- Closes a servo motor's housing and carries rear bearing, brake and tachometer.
- Datum: housing's rear face, z = 0, rearward positive.
- Housing: bore 162, sealed; four M6 at (±57.5, ±78); 4 mm dowel at (44, -77).
- Bearing: 62 x 16, z = -13 to 3; its retainer in front is pulled by four M4 screws on a 76 circle.
- Brake: flange 94 x 5 at z = 8.5, four M4 on 86; 14 Nm.
- Tachometer: barrel 83, flange 100 x 5 seated at z = 70.2, three M4 clamps on 109. Its 2.5 mm radial pin needs nearly 3° of trim each way.
- Rear cover: bore 122 x 6, joint at z = 69, three M4 on 109 between the clamps; sealed, but must come off again.
- M23 socket at the side, z = 40, M2.5 screws 19.8 apart. Brake leads cross by a 7 mm coupler at radius 52.
- Bearing load 0.3 kN. Coolant splash.
- 3,000 a year.

Bearing, brake and tachometer must share one axis, so disc and neck are a single A380 die casting, turned from both sides.

The 188 mm disc closes the housing, with an O-ring in its 8 mm spigot. The bearing enters from the front and stops on the floor, whose 54 mm hole leaves only the outer ring touching.

Behind the floor, the neck tapers to 127 mm outside. Six ribs run down its inside. Their ends take the M4 threads, for cover and clamps in turn, and their feet are bored to 94 mm to centre the brake. The ribs are cored from the front, 24 mm deep, which keeps the metal even at their feet. Beyond the cores they are solid, 8 to 9 mm wide on a thinner wall, so pores may form there, close to the M4 threads. The neck has 0.55° of draft, little enough to hold its wall between 5 and 6.5 mm up to the cover's joint.

Two thin ribs, 7.8 mm apart at the tachometer's pin, form its fork. Gussets brace the neck on the disc, and two notches at the cover's seam take a pry bar. A flat pad carries the M23 socket.

The model, in build123d:

```python
"""Rear shield."""

import math
from functools import cache
from build123d import *

STOCK = 0.6  # machining stock on the die castings
PLAY, REAR_PLAY = 0.08, 0.1  # comes off every spigot, and off the rear shield's large one
PROUD = 0.2  # a clamped ring stands this far out of its seat
SEAM = 0.2  # the neck's shoulder stands back by this from the rear cover (the drum), so that the faces under the screws bear
LEAD = 0.6  # lead-in chamfers
PITCH = {2.5: 0.45, 3: 0.5, 4: 0.7, 5: 0.8, 6: 1, 8: 1.25, 10: 1.5}
CORE_DRILL = {2.5: 2.05, 3: 2.5, 4: 3.3, 5: 4.2, 6: 5, 8: 6.8, 10: 8.5}
CLEAR_DRILL = {2.5: 2.9, 3: 3.4, 4: 4.5, 5: 5.5, 6: 6.6}
DRILL_POINT = 140
GLAND = {2: (1.5, 2.7), 1.5: (1.25, 2)}  # O-ring cord: groove's depth under the bore, its width
FLANGE = 192
TIE_X, TIE_Y = 57.5, 78
TIE_SCREWS = [(sx * TIE_X, sy * TIE_Y) for sy in (1, -1) for sx in (1, -1)]
SPARE_HOLES = [(y, x) for x, y in TIE_SCREWS]  # not drilled in this part: these places only set the angles of four gussets
SPIGOT_L, SPIGOT_WALL, SPIGOT_CORD = 8, 5, 2  # the spigot's length and wall, and its O-ring's cord
DOWEL_SPOT = (44, -77)
DOWEL_HOLE, DOWEL_HOLE_DEPTH = 4.3, 4.5
REAR_BORE = 162
DISC_D, DISC_T, DISC_WEB = 188, 7.5, 4.5
LUG_D, LUG_H, SPOT_FACE = 15, 12.5, 16
NECK_D, NECK_L = 127, 69
NECK_SPIGOT_D, NECK_SPIGOT_L, NECK_BORE, COVER_CORD = 122, 6, 117, 1.5
NECK_END = NECK_L + NECK_SPIGOT_L
NECK_DRAFT = 0.55
GUSSET_T, GUSSET_R, GUSSET_H = 4, 89, 62
NECK_RIB_R, NECK_RIB_W, NECK_SCREW_R, NECK_THREAD = 48.5, 8, 54.5, 10
NECK_RIB_CORE = (56, 6, 24)  # radius, diameter, depth
DRUM_SCREWS, CLAMP_SCREWS = (30, 150, 270), (90, 210, 330)
FORK_ANGLE, FORK_GAP, FORK_T, FORK_R = 240, 8, 2.5, 53  # two ribs for the timing pin, which leave 2.7 degrees of trim each way
PRY_ANGLES, PRY_D, PRY_DEPTH = (0, 240), 12, 2.5  # notches at the drum's seam
REAR_FLOOR = DISC_T - DISC_WEB
REAR_BEARING = (30, 62, 16)  # 6206, the fixed bearing: beside it, heat changes the brake's gap by 0.02
REAR_HUB_D, REAR_HUB_L, REAR_HOLE_D = 71, 14, 54  # the floor touches the outer ring only
RETAINER_CIRCLE = 76
RETAINER_SINK = (8, 4.5)
BRAKE_SEAT, BRAKE_CIRCLE, BRAKE_BOSS_L, BRAKE_PILOT_L = 8.5, 86, 3, 4  # the ribs' feet are bored to centre the brake's flange
COUPLER_SPOT = (52, 60)
COUPLER_D = 7
TACHO_PAD_X, TACHO_PAD_W, TACHO_PAD_END, TACHO_SOCKET_Z = 65, 28, 56, 40
BRAKE_FLANGE_D = 94
CARRIER_FLANGE_D = 100
CARRIER_FLANGE_T = 5
SIGNAL_HOLES = 19.8
SIGNAL_HOLE, SIGNAL_THREAD = 20, 5.8


def tan(degrees):
    return math.tan(math.radians(degrees))


def polar(radius, degrees):
    return radius * math.cos(math.radians(degrees)), radius * math.sin(math.radians(degrees))


def circle_of(diameter, angles):
    return [polar(diameter / 2, a) for a in angles]


def square_of(side):
    return [(sx * side / 2, sy * side / 2) for sx, sy in ((1, 1), (-1, 1), (-1, -1), (1, -1))]


AXES, DIAGONALS = (0, 90, 180, 270), (45, 135, 225, 315)


def outline(points, plane=Plane.XY):
    """A sketch through the points; a third number rounds that corner."""
    if sum(a[0] * b[1] - b[0] * a[1] for a, b in zip(points, [*points[1:], points[0]])) < 0:
        points = points[::-1]
    with BuildSketch(plane) as sketch:
        Polygon(*[p[:2] for p in points], align=None)
        for radius in sorted({p[2] for p in points if len(p) > 2}):
            corners = [p[:2] for p in points if p[2:] == (radius,)]
            fillet([v for v in sketch.vertices() if any(math.dist((v.X, v.Y), c) < 1e-4 for c in corners)], radius)
    return sketch.sketch


def section(points):
    """Half a section through the axis, to be revolved."""
    return outline(points, Plane.XZ)


def band(inner, outer, start, end):
    return [(inner, start), (outer, start), (outer, end), (inner, end)]


def gland(bore, cord, middle):
    """An O-ring's groove in a spigot that enters this bore."""
    depth, width = GLAND[cord]
    return band(bore / 2 - depth, bore / 2 + 1, middle - width / 2, middle + width / 2)


def drill_depth(size, thread):
    return thread + 2 * PITCH[size]


def blind(diameter, depth):
    """The outline that a drill leaves under z = 0."""
    return [(diameter / 2, -depth), (0, -depth - diameter / 2 / tan(DRILL_POINT / 2))]


@cache
def drilled(diameter, depth):
    with BuildPart() as hole:
        revolve(section([(0, 1), (diameter / 2, 1), *blind(diameter, depth)]), Axis.Z)
    return hole.part


@cache
def tapped(size, thread, depth=None):
    """A tapped hole under z = 0, with the core drill's hole beyond its thread."""
    core = CORE_DRILL[size]
    with BuildPart() as hole:
        revolve(section([(0, 1), (size / 2, 1), (size / 2, -thread), (core / 2, -thread), *blind(core, depth or drill_depth(size, thread))]), Axis.Z)
    return hole.part


def on_face(points, z, front=False):
    """Places on a face square to the axis, each looking out of the metal."""
    return [Pos(x, y, z) * Rot(180 if front else 0, 0, 0) for x, y in points]


def radial(angle, radius, z):
    """A place on a round's outside, looking outward."""
    return Rot(0, 0, angle) * Pos(radius, 0, z) * Rot(0, 90, 0)


UP = (Align.CENTER, Align.CENTER, Align.MIN)
DOWN = (Align.CENTER, Align.CENTER, Align.MAX)


def drafted_rib(points, thickness, draft):
    """A rib in the XZ plane that thins toward +Z."""
    low, high = min(p[1] for p in points), max(p[1] for p in points)
    tip = thickness / 2 - (high - low) * tan(draft)
    with BuildPart() as rib:
        extrude(section(points), thickness, both=True)
        extrude(outline([(-thickness / 2, low), (thickness / 2, low), (tip, high), (-tip, high)], Plane.YZ), FLANGE, mode=Mode.INTERSECT)
    return rib.part


REAR_SPIGOT_R, NECK_SPIGOT_R = (REAR_BORE - REAR_PLAY) / 2, (NECK_SPIGOT_D - PLAY) / 2
REAR_GLAND_AT, NECK_GLAND_AT = 0.5 - SPIGOT_L / 2, NECK_L + 2.5
REAR_SHIELD_FRONT = [(REAR_SPIGOT_R - LEAD, -SPIGOT_L), (REAR_SPIGOT_R, 2 * LEAD - SPIGOT_L), (REAR_SPIGOT_R, 0)]
REAR_SHIELD_SEAT = [(REAR_BEARING[1] / 2 + LEAD, -REAR_HUB_L), (REAR_BEARING[1] / 2, LEAD - REAR_HUB_L), (REAR_BEARING[1] / 2, REAR_FLOOR)]
BRAKE_PILOT_END = BRAKE_SEAT + BRAKE_PILOT_L
REAR_SHIELD_BRAKE = [(BRAKE_FLANGE_D / 2 + LEAD, BRAKE_PILOT_END + LEAD), (BRAKE_FLANGE_D / 2, BRAKE_PILOT_END - LEAD), (BRAKE_FLANGE_D / 2, BRAKE_SEAT)]
PRY_SPOTS = circle_of(NECK_SPIGOT_D + PRY_D + 0.1, PRY_ANGLES)
NECK_SHOULDER = NECK_L - SEAM
REAR_SHIELD_NECK = [
    (NECK_SPIGOT_R - LEAD, NECK_END), (NECK_SPIGOT_R, NECK_END - 2 * LEAD), (NECK_SPIGOT_R, NECK_SHOULDER), (NECK_D / 2 - LEAD, NECK_SHOULDER), (NECK_D / 2 + LEAD, NECK_SHOULDER - 2 * LEAD)]
CARRIER_SEAT = NECK_END + PROUD - CARRIER_FLANGE_T
REAR_SHIELD_CARRIER = [(CARRIER_FLANGE_D / 2 + LEAD, NECK_END), (CARRIER_FLANGE_D / 2, NECK_END - LEAD), (CARRIER_FLANGE_D / 2, CARRIER_SEAT)]
GUSSET_ANGLES = [math.degrees(math.atan2(y, x)) for x, y in TIE_SCREWS + SPARE_HOLES]
TACHO_SOCKET = radial(0, TACHO_PAD_X, TACHO_SOCKET_Z)


@cache
def rib_cores():
    """From the front, under the neck's ribs"""
    radius, diameter, depth = NECK_RIB_CORE
    with BuildPart() as cores:
        with Locations(*on_face(circle_of(2 * radius, DRUM_SCREWS + CLAMP_SCREWS), REAR_FLOOR)):
            Cone(diameter / 2, diameter / 2 - depth * tan(2.2), depth, align=UP)
    return cores.part


@cache
def sink_cores():
    """From the neck, where the retainer's screws are sunk"""
    diameter, depth = RETAINER_SINK
    with BuildPart() as cores:
        with Locations(*on_face(circle_of(RETAINER_CIRCLE, AXES), BRAKE_SEAT + STOCK)):
            Cone(diameter / 2 - STOCK - 0.3, diameter / 2 - STOCK, depth, align=DOWN)
    return cores.part


@cache
def rear_shield_casting():
    lean, top, hub_end, spigot_end = NECK_END * tan(NECK_DRAFT), NECK_END + STOCK, -REAR_HUB_L - STOCK, -SPIGOT_L - STOCK
    neck, bore, seat, pad = NECK_D / 2, NECK_BORE / 2, REAR_BEARING[1] / 2 - STOCK, BRAKE_FLANGE_D / 2 - 1.5
    with BuildPart() as casting:
        revolve(section([
            (REAR_HOLE_D / 2, REAR_FLOOR - STOCK), (seat - 0.6, REAR_FLOOR - STOCK), (seat, hub_end), (REAR_HUB_D / 2, hub_end), (REAR_HUB_D / 2 + 0.8, REAR_FLOOR, 2),
            (REAR_SPIGOT_R - SPIGOT_WALL - 0.6, REAR_FLOOR, 2), (REAR_SPIGOT_R - SPIGOT_WALL, spigot_end), (REAR_SPIGOT_R + STOCK, spigot_end), (REAR_SPIGOT_R + STOCK + 0.2, -STOCK),
            (DISC_D / 2, -STOCK), (DISC_D / 2 - 0.3, DISC_T, 1.5), (neck + lean, DISC_T, 1.5), (neck, NECK_L + STOCK), (NECK_SPIGOT_R + STOCK + 0.2, NECK_L + STOCK), (NECK_SPIGOT_R + STOCK, top),
            (bore, top), (bore - lean, DISC_T, 1.5), (pad + 0.5, DISC_T), (pad, BRAKE_SEAT + STOCK), (REAR_HOLE_D / 2 + 0.4, BRAKE_SEAT + STOCK)]), Axis.Z)
        # lugs and gussets
        for x, y in TIE_SCREWS:
            with BuildSketch(Plane.XY.offset(-STOCK)):
                SlotCenterPoint((0.99 * x, 0.99 * y), (x, y), LUG_D)
            extrude(amount=LUG_H + 2 * STOCK, taper=2)
        gusset = drafted_rib([(neck - 2, DISC_T - 1), (GUSSET_R, DISC_T - 1), (neck - 0.5, GUSSET_H), (neck - 2, GUSSET_H)], GUSSET_T + 0.8, 1)
        for angle in GUSSET_ANGLES:
            add(gusset.rotate(Axis.Z, angle))
        # ribs in the neck, which take the screws of drum and tachometer
        foot = BRAKE_FLANGE_D / 2 - STOCK
        rib = drafted_rib([
            (foot - 0.3, DISC_T - 1), (bore + 1.2, DISC_T - 1), (bore + 1.2, top), (NECK_RIB_R, top), (BRAKE_FLANGE_D / 2 + LEAD + 0.1, BRAKE_PILOT_END + 1),
            (foot, BRAKE_PILOT_END - 0.5)], NECK_RIB_W + 2 * lean, NECK_DRAFT)
        for angle in DRUM_SCREWS + CLAMP_SCREWS:
            add(rib.rotate(Axis.Z, angle))
        prong = drafted_rib([(FORK_R - lean, DISC_T - 1), (bore + 1.2, DISC_T - 1), (bore + 1.2, top), (FORK_R, top)], FORK_T + 2 * lean, NECK_DRAFT)
        for side in (-1, 1):
            add(prong.moved(Rot(0, 0, FORK_ANGLE) * Pos(0, side * (FORK_GAP + FORK_T) / 2)))
        # pad for the tachometer's socket
        with BuildSketch(Plane.XY.offset(DISC_T - 1)):
            with Locations((TACHO_PAD_X + STOCK + 0.7, 0)):
                Rectangle(7.5, TACHO_PAD_W + 1.5, align=(Align.MAX, Align.CENTER))
        extrude(amount=TACHO_PAD_END - DISC_T + 1, taper=NECK_DRAFT)
        # bosses for the brake's screws and the retainer's
        with Locations(*on_face(circle_of(BRAKE_CIRCLE, DIAGONALS), REAR_FLOOR + 1, front=True)):
            Cone(4.9, 4.5, REAR_FLOOR + 1 + BRAKE_BOSS_L, align=UP)
        with Locations(*on_face(circle_of(RETAINER_CIRCLE, AXES), REAR_FLOOR + 1, front=True)):
            Cone(5.4, 4.8, REAR_FLOOR + 1 - hub_end, align=UP)
        # cored holes
        with Locations(*on_face(TIE_SCREWS, -STOCK)):
            Cone(2.5, 3, LUG_H + 2 * STOCK, align=UP, mode=Mode.SUBTRACT)
        with Locations(*on_face(circle_of(RETAINER_CIRCLE, AXES), hub_end)):
            Cone(2.05, 1.55, REAR_HUB_L - 4, align=UP, mode=Mode.SUBTRACT)
        add(rib_cores(), mode=Mode.SUBTRACT)
        add(sink_cores(), mode=Mode.SUBTRACT)
    return casting.part


with BuildPart() as shield:
    add(rear_shield_casting())
    far, between = FLANGE, REAR_HUB_D / 2 + 10
    # turned from the front: hub's end, bearing's seat, spigot, face, groove
    revolve(section([(0, -REAR_HUB_L), (between, -REAR_HUB_L), (between + 20, -REAR_HUB_L), (between + 22, -SPIGOT_L), *REAR_SHIELD_FRONT, (far, 0), (far, -far), (0, -far)]), Axis.Z, mode=Mode.SUBTRACT)
    revolve(section([(0, -REAR_HUB_L), *REAR_SHIELD_SEAT, (0, REAR_FLOOR)]), Axis.Z, mode=Mode.SUBTRACT)
    revolve(section(gland(REAR_BORE, SPIGOT_CORD, REAR_GLAND_AT)), Axis.Z, mode=Mode.SUBTRACT)
    # turned from the rear: neck's end and spigot, groove, carrier's seat, brake's pilot and seat
    revolve(section([(0, NECK_END), *REAR_SHIELD_NECK, (NECK_D / 2 + LEAD, far), (0, far)]), Axis.Z, mode=Mode.SUBTRACT)
    revolve(section(gland(NECK_SPIGOT_D, COVER_CORD, NECK_GLAND_AT)), Axis.Z, mode=Mode.SUBTRACT)
    revolve(section([(0, NECK_END), *REAR_SHIELD_CARRIER, (0, CARRIER_SEAT)]), Axis.Z, mode=Mode.SUBTRACT)
    revolve(section([(0, BRAKE_PILOT_END + LEAD), *REAR_SHIELD_BRAKE, (0, BRAKE_SEAT)]), Axis.Z, mode=Mode.SUBTRACT)
    with Locations(*on_face(PRY_SPOTS, NECK_L - PRY_DEPTH)):
        Cylinder(PRY_D / 2, 2 * PRY_DEPTH, align=UP, mode=Mode.SUBTRACT)
    with Locations(*on_face(TIE_SCREWS, LUG_H)):
        Hole(CLEAR_DRILL[6] / 2)
        Cylinder(SPOT_FACE / 2, 2, align=UP, mode=Mode.SUBTRACT)
    with Locations(*on_face(circle_of(2 * NECK_SCREW_R, DRUM_SCREWS + CLAMP_SCREWS), NECK_END)):
        add(tapped(4, NECK_THREAD), mode=Mode.SUBTRACT)
    with Locations(*on_face(circle_of(BRAKE_CIRCLE, DIAGONALS), BRAKE_SEAT)):
        Cylinder(2, BRAKE_SEAT + BRAKE_BOSS_L + 1, align=DOWN, mode=Mode.SUBTRACT)
    with Locations((*polar(*COUPLER_SPOT), REAR_FLOOR)):
        Cylinder(COUPLER_D / 2, 4 * DISC_WEB, mode=Mode.SUBTRACT)
    with Locations(*on_face(circle_of(RETAINER_CIRCLE, AXES), BRAKE_SEAT)):
        CounterBoreHole(CLEAR_DRILL[4] / 2, RETAINER_SINK[0] / 2, RETAINER_SINK[1])
    with Locations(*on_face([DOWEL_SPOT], 0, front=True)):
        add(drilled(DOWEL_HOLE, DOWEL_HOLE_DEPTH), mode=Mode.SUBTRACT)
    with Locations(TACHO_SOCKET):
        with Locations((TACHO_SOCKET_Z - TACHO_PAD_END - 2, 0)):
            Box(TACHO_PAD_END + 2 - TACHO_SOCKET_Z + TACHO_PAD_W / 2, 2 * TACHO_PAD_W, 3, align=(Align.MIN, Align.CENTER, Align.MIN), mode=Mode.SUBTRACT)
        Cylinder(SIGNAL_HOLE / 2, 12, align=DOWN, mode=Mode.SUBTRACT)
        with Locations(*square_of(SIGNAL_HOLES)):
            add(tapped(2.5, SIGNAL_THREAD), mode=Mode.SUBTRACT)

result = shield.part
```
